- Upper half of a telephone handset: the back that people grip, down to the rims of ear and mouth cups.
- Datum: middle of the underside, x lengthwise, z up.
- Cup rims: 57 mm across, centred at x ±72.5, z −19, tilted 15° to face the middle.
- The lower half meets it at z 7.5 between the cups. Its 2.9 mm screws pull up against faces at (59, 0, 4.5), (83, −7.5, −1), (−59, 0, 4.5) and (−83, 7.5, −1).
- A 46 g steel plate, 90 x 22 mm, top at z 11.5, has screw holes at x ±20.
- Cord boot at x −94.2, z −4: 5.4 mm square neck, 2.6 mm long, between a 7.2 mm collar outside and a 9 mm square flange inside. It can't be squeezed through a hole.
- A tongue on the lower half, 7.2 mm wide at its top, fills the end wall from the cup's rim up to the underside of the boot's neck, z −6.7.
- Cradle horns stand 35.2 mm apart at z 0 and 37.6 mm at their tops, z 14.
- Loads: 150 N on the back, 30 N on the cord.
- 20,000 a year.

This is a hollow, curved, visible part with bosses inside, so it is injection-moulded in ABS with a 2.2 mm wall. The parting follows the seam and the cup rims, where a line is least seen.

The grip is about 33 mm wide, which leaves 1.6 mm or more to each horn above the seam. Its back is gently crowned, 22 mm above the underside, with rounded edges.

Six bosses, 6 mm across, stand inside: four end at the lower half's screw faces and two at the top of the steel plate. All have 2.2 mm pilots.

The cord boot decides the end wall. A slot runs from the cup's rim up to the cord's axis, so the boot slides in sideways and nothing is squeezed. Below the neck the slot is 7.5 mm wide for the lower half's tongue, which then shuts the boot in. The wall there is thickened to 2.4 mm, which fits the 2.6 mm neck, and a flat outside seats the collar. The notch is 5.4 mm wide, so the square neck can't turn. One slide in the mould forms the slot.

CAD program (CadQuery, mm):

```python
"""Handset shell."""

from math import atan2, cos, radians, sin, tan
import cadquery as cq

WALL = 2.4
PLAY = 0.2
BOSS = 6.0
PILOT = 2.2
SKIN, GRIP_TOP, GRIP_ARC = 2.2, 22, 300
GRIP_ROWS = [(-22, 17.1, 92, 99.5), (24, 16.3, 85, 88)]  # z, half width, x of the end's corners, x of its middle
BELLY_R, NECK_X, NECK_R = 30, 43.6, 8
SEAM_X = 49.8
SEAM_Z = 7.5
SEAM_R = 15.5
CUP_X, CUP_Z, CUP_TILT, CUP_R = 72.5, -19, 15, 28.5
CUP_ROWS = [(0, CUP_R, 0, 13), (9, 26.1, -1.1, 18), (18, 22.5, -2.3, 27), (25, 18.4, -3.7, 38), (29.5, 13.6, -5, 52)]  # height, radius, shift, lean
GRIP_SCREWS = [(s * x, s * y, z) for s in (-1, 1) for x, y, z in ((59, 0, 4.5), (83, -7.5, -1))]
WEIGHT_T = 3
WEIGHT_Z = 8.5
WEIGHT_SCREWS = [(-20, 0), (20, 0)]
CORD_X = -94.2
CORD_Z = -4
BOOT_D = 7.2
BOOT_NECK = 5.4
BOOT_FLANGE, PORT_W, PORT_L = 9, BOOT_D + 0.3, 26  # the boot slides up a slot from the cup's rim, with its flange behind the wall
CUPS = [
    cq.Location((0, 0, 0), (0, 0, 1), a) * cq.Location((CUP_X, 0, CUP_Z), (0, 1, 0), CUP_TILT)
    for a in (0, 180)
]
PORT = cq.Location((CORD_X, 0, CORD_Z), (0, 1, 0), -90)


def peg(d, root, tip, taper=0.6):
    """A drafted pin, boss or hole along z, d across at its tip."""
    h = abs(tip - root)
    cone = cq.Solid.makeCone(
        d / 2 + h * tan(radians(taper)), d / 2, h, cq.Vector(0, 0, root), cq.Vector(0, 0, tip - root)
    )
    return cq.Workplane(obj=cone)


def pad(w, l, root, tip, r=0, taper=1):
    """A drafted block or pocket along z, w x l at its tip, with corners of radius r."""
    sections = []
    for z, grow in ((root, abs(tip - root) * tan(radians(taper))), (tip, 0)):
        section = cq.Sketch().rect(w + 2 * grow, l + 2 * grow)
        if r:
            section = section.vertices().fillet(r + grow)
        sections.append(section.moved(cq.Location((0, 0, z))))
    return cq.Workplane("XY").placeSketch(*sections).loft(ruled=True)


def mirrored(points):
    return [*points, *[(-x, y) for x, y in reversed(points)]]


def cup_edge(x, z=0):
    px, _, pz = (CUPS[0] * cq.Location((x, 0, z))).toTuple()[0]
    return px, pz


def under_rims(z=0):
    """All that lies under the planes of both cup rims, raised by z."""
    return (
        cq.Workplane("XZ")
        .polyline(mirrored([cup_edge(45, z), cup_edge(-40, z)]))
        .close()
        .extrude(80, both=True)
    )


def belly_arch(t):
    """The room under the grip and between the cups, with a hollow-ground top."""
    x, lean = NECK_X + t, atan2(1.5, 30)
    reach = (NECK_R + t) * tan((radians(90) - lean) / 2)  # from the neck's corner to the ends of its arc
    side_x, side_z = x + reach * sin(lean), t - reach * cos(lean)
    path = (
        cq.Workplane("XZ")
        .moveTo(x + 1.5, -30 + t)
        .lineTo(side_x, side_z)
        .tangentArcPoint((x - reach, t), relative=False)
        .lineTo(reach - x, t)
        .tangentArcPoint((-side_x, side_z), relative=False)
        .lineTo(-x - 1.5, -30 + t)
    )
    r = BELLY_R - t
    half, rise = r * cos(radians(50)), r * (1 - sin(radians(50)))
    start = cq.Plane(origin=(x + 1.5, 0, -30 + t), xDir=(0, -1, 0), normal=(-1.5, 0, 30))
    return (
        cq.Workplane(start)
        .moveTo(-half, rise)
        .threePointArc((0, 0), (half, rise))
        .lineTo(half, -7 - t)
        .lineTo(-half, -7 - t)
        .close()
        .sweep(path)
    )


def handset_form(t):
    """The handset without its caps as a solid, t under its skin."""
    cup = cq.Solid.makeLoft(
        [
            cq.Wire.makeCircle(
                r - t * cos(radians(lean)),
                cq.Vector(shift, 0, z - t * sin(radians(lean))),
                cq.Vector(0, 0, 1),
            )
            for z, r, shift, lean in CUP_ROWS
        ]
    )
    plans = []
    for z, half, corner, end in GRIP_ROWS:
        x, y, e = corner - t, half - t, end - t
        plan = (
            cq.Sketch()
            .segment((-x, -y), (x, -y))
            .arc((x, -y), (e, 0), (x, y))
            .segment((x, y), (-x, y))
            .arc((-x, y), (-e, 0), (-x, -y))
            .assemble()
            .vertices()
            .fillet(4 - t)
        )
        plans.append(plan.moved(cq.Location((0, 0, z))))
    crown = cq.Workplane("XY", origin=(0, 0, GRIP_TOP - GRIP_ARC)).sphere(GRIP_ARC - t, direct=(0, 1, 0))
    handset = (
        cq.Workplane("XY")
        .placeSketch(*plans)
        .loft(ruled=True)
        .intersect(crown)  # crowned back
        .faces(">Z")
        .edges()
        .fillet(3 - t)
        .cut(belly_arch(t))
        .cut(pad(2 * NECK_X - 7, 60, -30, -3.5, taper=0))
    )

    def on_belly(edge):
        c = edge.positionAt(0.5)
        return abs(c.y) > 10 and abs(c.x) < 60 and -21 < c.z < 10

    handset = handset.edges().filter(on_belly).fillet(3 - t).cut(under_rims(-t / 10))
    for place in CUPS:
        handset = handset.union(cq.Workplane(obj=cup.moved(place)))
    return handset


def seam_form():
    """All that lies under the seam between shell and belly."""
    return (
        cq.Workplane("XZ")
        .polyline(mirrored([(SEAM_X + 2, SEAM_Z - 40), (SEAM_X, SEAM_Z)]))
        .close()
        .extrude(80, both=True)
        .edges("|Y and >Z")
        .fillet(SEAM_R)
    )


def cord_port():
    """The cord boot's flat seat, the notch for its neck and the room for the belly's tongue, all open down to the cup's rim."""
    seat = pad(PORT_L + PORT_W, PORT_W, 12, 0, BOOT_D / 2, 3)
    notch = pad(PORT_L + BOOT_NECK, BOOT_NECK, 0, -WALL - 0.5, 1, 0.6)
    room = pad(PORT_L - BOOT_NECK + 2 * PLAY, PORT_W, 0, -WALL - 0.5, taper=0)
    port = seat.union(notch).union(room)
    return cq.Workplane(obj=port.val().moved(PORT * cq.Location((-PORT_L / 2, 0, 0))))


inside = pad(6, BOOT_FLANGE + 3, 6, -4.5, taper=0.6).translate((CORD_X + WALL - 3, 0, CORD_Z))
for x, y, z in GRIP_SCREWS:
    inside = inside.union(peg(BOSS, 14, 0).cut(peg(PILOT, 0, 9)).translate((x, y, z)))
for x, y in WEIGHT_SCREWS:
    inside = inside.union(peg(BOSS, 14, 0).cut(peg(PILOT, 0, 8)).translate((x, y, WEIGHT_Z + WEIGHT_T)))
inside = inside.intersect(handset_form(SKIN / 2))

shell = (
    handset_form(0)
    .cut(handset_form(SKIN))
    .cut(seam_form())
    .union(inside)
    .cut(cord_port())
)

result = shell
```
